One of two doors that are squeezed shut on a cable jack to drive its wires home; it also carries the upper half of the cable clamp. Datum: middle of the jack's front face, y back, z up, mm.

- Hinge: trough 1.35 wide at y 14.4, z 8.4, under lips at x 5.25 to 7.35 each side. Lips and a panel latch stand up through the door as far as y 19.4.
- Housing: 16.6 wide as far as y 16.1. Pads on its rear face, 0.14 high at x ±7.5 to ±8.15, stop the door when shut.
- Wire cap: back face at y 24.8 when shut, 14.4 wide. This door pushes it forward with 100 N.
- Lock: spring eyes at x ±5.65 to ±6.85, z -2.3 to -0.5, rear face y 28.9; they can give way 0.9 forward.
- Lower door ends at y 31.9.
- Lower clamp half rises to z 1.5. Cable 6 to 8, on the axis; tie 2.5 wide.
- It conducts from braid to lock.
- Jack width at most 18.5.
- 500,000 a year.

The door is lever, lock catch and cable clamp at once, and must conduct. A nickel-plated zinc casting does all four, with one slide for the openings in its legs.

The hinge bar is cast in, 1.2 thick. Side walls stand 0.1 outside the lips, so each end works in shear: 50 N / 1.13 mm² = 44 MPa. A window clears lips and latch.

Two shoulders, 1.0 thick, press the cap outside x 5.5, clear of the cable. Grip grooves 0.25 deep mark where to squeeze.

Two legs reach down behind the lower door. Their barbs stand 0.6 forward into the spring's eyes, with a 0.08 hook against slipping off and a long ramp below.

The half collar has a bore of radius 4.7 with eleven ribs, 0.3 high, to bite the braid. Between the blend at its root and the flange, 2.9 is free for the tie.

CAD program (FreeCAD, mm):

```python
"""Upper door."""

from math import radians, sin, tan
import FreeCAD as App
import Part
from FreeCAD import Vector

DRAFT, CORE_DRAFT = 0.5, 1                    # outside and inside
LEAN, CORE_LEAN = tan(radians(DRAFT)), tan(radians(CORE_DRAFT))
EDGE, CORE_R = 0.15, 0.3                      # outer edges and inside corners
GAP, PLAY = 0.1, 0.2                          # seams and clearances a side; spare way at catches and seats
SIDES = (-1, 1)
BODY_W = 16.6
COLLAR_END = 16.1
RIDGE_Y = 10.6
HINGE_Y = 14.4
HINGE_Z = 8.4
BAR_D = 1.2
SEAT_END = 19.4
DOOR_H, DOOR_INSIDE, ROOF_Z, DOOR_R = 9.6, 7.6, 8.7, 2.0
UPPER_END, LOWER_END, CORNER = 33.6, 31.9, (1.0, 1.3)
UPPER_BACK, LOWER_BACK = 29.9, 30.8           # inside of the rear walls
GRIPS, GRIP_W, GRIP_DEPTH = ((22.9, 8.2), (25.2, 9.0), (27.5, 9.8)), 0.45, 0.25   # y and length of each groove
LENGTH, FLANGE_T, FLANGE_R, NECK_R, NECK_BLEND, BORE_R, JAW_Z = 38.0, 0.8, 6.15, 5.35, 0.7, 4.7, 2.25
RIBS, RIB_PITCH, RIB_W, RIB_H, RIB_END = 11, 0.6, 0.55, 0.3, 36.4
PUSHER_X, PUSHER_T = 5.5, 1.0
POCKET_X, POCKET_TOP_X, POCKET_Y, POCKET_FOOT = (5.85, 7.4), 3.55, (30.8, 32.2), (33.0, -3.4)
LEG_X, LEG_Z, EYE_Z = 4.95, -5.0, (-0.7, 1.5)
LEG_RAMP = (0.9, 2.4)                         # the lower door slides up it if the upper is shut first
LOCK_Y = 28.9
BARB_W = 0.8
BARB_H = 0.6
BARB_HOOK = 0.08
BARB_LAND = 0.2
BARB_FOOT = (30.4, -3.1)
CAP_BACK = 24.8


def prism(points, path):
    """A closed section drawn out along a path."""
    return Part.Face(Part.makePolygon(points + points[:1])).extrude(path)


def lengthwise(y0, y1, *corners):
    """A section, in x and z, drawn out from y0 to y1."""
    return prism([Vector(x, y0, z) for x, z in corners], Vector(0, y1 - y0, 0))


def both_flanks(x0, x1, *corners):
    """One section drawn out from x0 to x1, and from -x1 to -x0."""
    return Part.makeCompound([
        prism([Vector(x, y, z) for y, z in corners], Vector(x1 - x0, 0, 0)) for x in (x0, -x1)
    ])


def across(*corners):
    """A section drawn out over the whole width."""
    return prism([Vector(-BODY_W, y, z) for y, z in corners], Vector(2 * BODY_W, 0, 0))


def drafted(base, length, width, height, draft, turn):
    """A drafted block centred on its base; it stands with a turn of 90 and hangs with -90."""
    u, v, inset = length / 2, width / 2, height * tan(radians(draft))
    wedge = Part.makeWedge(-u, 0, -v, -v + inset, -u + inset, u, height, v, v - inset, u - inset)
    wedge.Placement = App.Placement(base, App.Rotation(Vector(1, 0, 0), turn))
    return wedge


def block(x, y0, y1, z, height, draft=0):
    """A block from -x to x that stands on z."""
    return drafted(Vector(0, (y0 + y1) / 2, z), 2 * x, y1 - y0, height, draft, 90)


def hanging_pair(x0, x1, y0, y1, z, depth):
    """A drafted block on each side that hangs from z."""
    return Part.makeCompound([
        drafted(Vector(s * (x0 + x1) / 2, (y0 + y1) / 2, z), x1 - x0, y1 - y0, depth, DRAFT, -90)
        for s in SIDES
    ])


def fillet(shape, radius, wanted):
    """Round the edges whose centres are wanted."""
    return shape.makeFillet(radius, [e for e in shape.Edges if wanted(e.CenterOfMass)])


def door_shell(end, back, heel):
    """What both doors share, roof up: channel, window and shoulders for the cap."""
    front, point = COLLAR_END + GAP, HINGE_Y - BAR_D / 2 / sin(radians(45))
    knee, window = HINGE_Z - (front - point), DOOR_INSIDE - ROOF_Z * CORE_LEAN
    door = block(BODY_W / 2, RIDGE_Y, end, 0, DOOR_H, DRAFT)
    door = fillet(door, DOOR_R, lambda c: c.z > DOOR_H - GAP and c.y > end - DOOR_R)
    door = fillet(door, EDGE, lambda c: abs(c.x) > DOOR_INSIDE and c.z > 1 and c.y > front)
    # the nose turns about the bar
    nose = across(
        (front + knee * LEAN, 0), (LENGTH, 0), (LENGTH, 2 * HINGE_Z),
        (point + HINGE_Z, 2 * HINGE_Z), (point, HINGE_Z), (front, knee),
    )
    nose = fillet(nose, BAR_D / 2, lambda c: c.y < point + GAP)
    channel = block(DOOR_INSIDE, RIDGE_Y, back, 0, ROOF_Z, CORE_DRAFT)
    channel = fillet(channel, CORE_R, lambda c: c.z > 1 and c.y > front)
    # shoulders that drive the cap home
    shoulders = hanging_pair(PUSHER_X, DOOR_INSIDE + 2 * GAP, CAP_BACK, heel, ROOF_Z, ROOF_Z - GAP)
    return (
        door.common(nose)
        .cut(channel)
        .cut(block(window, RIDGE_Y, SEAT_END + 2 * GAP, HINGE_Z - BAR_D, DOOR_H))
        .fuse(shoulders)
    )


def half_disc(start, radius):
    """The part of a disc above the jaw, from start to the rear end."""
    x = (radius ** 2 - JAW_Z ** 2) ** 0.5
    left, right = Vector(-x, start, JAW_Z), Vector(x, start, JAW_Z)
    arc = Part.Arc(left, Vector(0, start, radius), right).toShape()
    chord = Part.LineSegment(right, left).toShape()
    return Part.Face(Part.Wire([arc, chord])).extrude(Vector(0, LENGTH - start, 0))


def half_collar(root):
    """A cable tie, packed loose, goes round both halves ahead of their flanges and draws them together."""
    flange = fillet(half_disc(LENGTH - FLANGE_T, FLANGE_R), EDGE, lambda c: c.z > JAW_Z + GAP)
    return half_disc(root, NECK_R).fuse(flange)


def cable_bore():
    """The bore of a half collar, with ribs that bite the cable's braid."""
    ribs = []
    for n in range(RIBS):
        x = (n - RIBS // 2) * RIB_PITCH
        z = (BORE_R ** 2 - x ** 2) ** 0.5
        ribs.append(lengthwise(
            UPPER_END, RIB_END,
            (x, z - RIB_H), (x + RIB_W / 2, z), (x, z + 2 * RIB_H), (x - RIB_W / 2, z),
        ))
    bore = Part.makeCylinder(BORE_R, LENGTH - LOCK_Y)
    bore.Placement = App.Placement(Vector(0, LOCK_Y, 0), App.Rotation(Vector(1, 0, 0), -90))
    return bore.cut(Part.makeCompound(ribs))


shell, collar, bore = door_shell(UPPER_END, UPPER_BACK, CAP_BACK + PUSHER_T), half_collar(UPPER_END - 1), cable_bore()
leg_y, leg_w, crest = LOWER_END + GAP, BODY_W / 2 - LEG_X, (LOCK_Y - BARB_H, EYE_Z[0] + BARB_HOOK)

# blend at the root of the collar
cone = Part.makeCone(NECK_R + NECK_BLEND + GAP, NECK_R - GAP, NECK_BLEND + 2 * GAP)
cone.Placement = App.Placement(Vector(0, UPPER_END - GAP, 0), App.Rotation(Vector(1, 0, 0), -90))
blend = block(BODY_W / 2, 0, LENGTH, JAW_Z, DOOR_H).common(cone)

# legs
legs = fillet(
    hanging_pair(LEG_X, BODY_W / 2, leg_y, UPPER_END, 0, -LEG_Z),
    leg_w / 2 - GAP,
    lambda c: c.z < LEG_Z + GAP and abs(c.y - (leg_y + UPPER_END) / 2) < GAP,
)
corners = both_flanks(
    DOOR_INSIDE, BODY_W / 2 - GAP / 5,
    (leg_y - CORNER[0], 0), (leg_y + GAP, -CORNER[1] - GAP), (leg_y + GAP, 0),
)
door = shell.fuse(collar).fuse(blend).fuse(legs).fuse(corners)
door = door.cut(across((leg_y, LEG_Z + LEG_RAMP[1]), (leg_y, LEG_Z), (leg_y + LEG_RAMP[0], LEG_Z)))

# room for the raised saddle
door = door.cut(block(DOOR_INSIDE, UPPER_BACK - 1, LOWER_BACK + 2 * PLAY, 0, EYE_Z[1], CORE_DRAFT))

# ribs over the barbs
door = door.fuse(hanging_pair(
    POCKET_X[0] - GAP, DOOR_INSIDE + 2 * GAP, crest[0] - GAP, UPPER_BACK + 2 * GAP, ROOF_Z, ROOF_Z - EYE_Z[1],
))

# pockets beside the collar
pocket = [
    (POCKET_X[0], EYE_Z[1]), (POCKET_X[1], EYE_Z[1]), (POCKET_X[1] + GAP, DOOR_H),
    (POCKET_TOP_X, DOOR_H), (POCKET_X[0], JAW_Z),
]
pockets = Part.makeCompound([
    lengthwise(POCKET_Y[0], UPPER_END, *[(s * x, z) for x, z in pocket]) for s in SIDES
])
pockets = pockets.cut(across((POCKET_Y[0], DOOR_H), (POCKET_Y[0], EYE_Z[1]), (POCKET_Y[1], EYE_Z[1])))
door = door.cut(pockets)

# eyes, which show the lock
door = door.cut(both_flanks(
    *POCKET_X,
    (UPPER_BACK, EYE_Z[1]), (UPPER_BACK, EYE_Z[0]), (POCKET_Y[1], EYE_Z[0]),
    POCKET_FOOT, (UPPER_END, POCKET_FOOT[1]), (UPPER_END, EYE_Z[1]),
))

# catch bars, and their hooked barbs
for width, front in ((POCKET_X[1] - POCKET_X[0], LOCK_Y), (BARB_W, crest[0])):
    # one long ramp meets the lock's tips, whichever door leads
    catch = both_flanks(
        POCKET_X[0], POCKET_X[0] + width,
        crest, (crest[0], crest[1] - BARB_LAND), BARB_FOOT,
        (POCKET_Y[1], BARB_FOOT[1]), (POCKET_Y[1], EYE_Z[0]), (LOCK_Y, EYE_Z[0]),
    )
    door = door.fuse(catch.common(block(BODY_W / 2, front, LENGTH, LEG_Z, -LEG_Z)))

door = door.cut(bore)

# way for cable and saddle between the legs
edge = [(LEG_X, 0), (LEG_X, EYE_Z[1] + GAP), ((BORE_R ** 2 - JAW_Z ** 2) ** 0.5, JAW_Z)]
way = lengthwise(LOCK_Y, UPPER_END, *edge, *[(-u, v) for u, v in edge[::-1]])
door = door.cut(way)

# grip grooves
for y, length in GRIPS:
    door = door.cut(drafted(Vector(0, y, DOOR_H), length, GRIP_W, GRIP_DEPTH, 20, -90))

door = door.removeSplitter()

# hinge bar
hinge_bar = Part.makeCylinder(
    BAR_D / 2, 2 * DOOR_INSIDE, Vector(-DOOR_INSIDE, HINGE_Y, HINGE_Z), Vector(1, 0, 0)
)
door = door.fuse(hinge_bar)

result = door
Part.show(result)
```
